In a small planetary gearbox, hardened planet gears can drift forward against the soft aluminium shield of the motor; a wear surface is needed between them. From the axis, the three planets sweep radii of 3 to 15 mm, and each spins at about 6,750 rpm relative to its carrier. The surface is clamped between the shield, 40 mm across, and a ring gear 39.8 mm across with a 30 mm bore, by two M2 screws on a 36 mm circle. A 6 mm sun gear is pushed through its middle during assembly. Up to 0.5 mm of length is free. The space is dry and greased, and 100 are used yearly.

Hard gears on bare aluminium would cut into it, so the surface must be hard too. Hardened and tempered spring steel strip comes flat and ready to use. Laser cutting needs no heat treatment afterwards and no tool for 100 pieces.

Strip 0.3 mm thick is enough, because the shield backs it everywhere outside the centre hole. The outside matches the ring gear at 39.8 mm, so the plate is gripped all round and cannot flutter.

The 10 mm hole passes the sun gear with its teeth. Two 2.2 mm holes let the clamp screws through, and these also stop the plate from turning with the planets.

The model, in CadQuery:

```python
"""Thrust plate. Hard strip between the planets and the rear shield."""

import math
import cadquery as cq

CLEAR = {2: 2.2, 2.5: 2.9, 3: 3.4, 4: 4.5, 5: 5.5, 6: 6.6}
TIE = (2, 45)
TIE_PCD = 36
TIE_ANGLE = 130
SHIELD_BORE = 10
THRUST_PLATE = 0.3  # the planets run against it
GEAR_D = 39.8


def sin(degrees):
    return math.sin(math.radians(degrees))


def cos(degrees):
    return math.cos(math.radians(degrees))


def polar(radius, degrees):
    return radius * cos(degrees), radius * sin(degrees)


TIE_HOLES = [polar(TIE_PCD / 2, TIE_ANGLE + turn) for turn in (0, 180)]

plate = (
    cq.Workplane("XY")
    .circle(GEAR_D / 2)
    .circle(SHIELD_BORE / 2)
    .pushPoints(TIE_HOLES)
    .circle(CLEAR[TIE[0]] / 2)
    .extrude(THRUST_PLATE)
)

result = plate
```
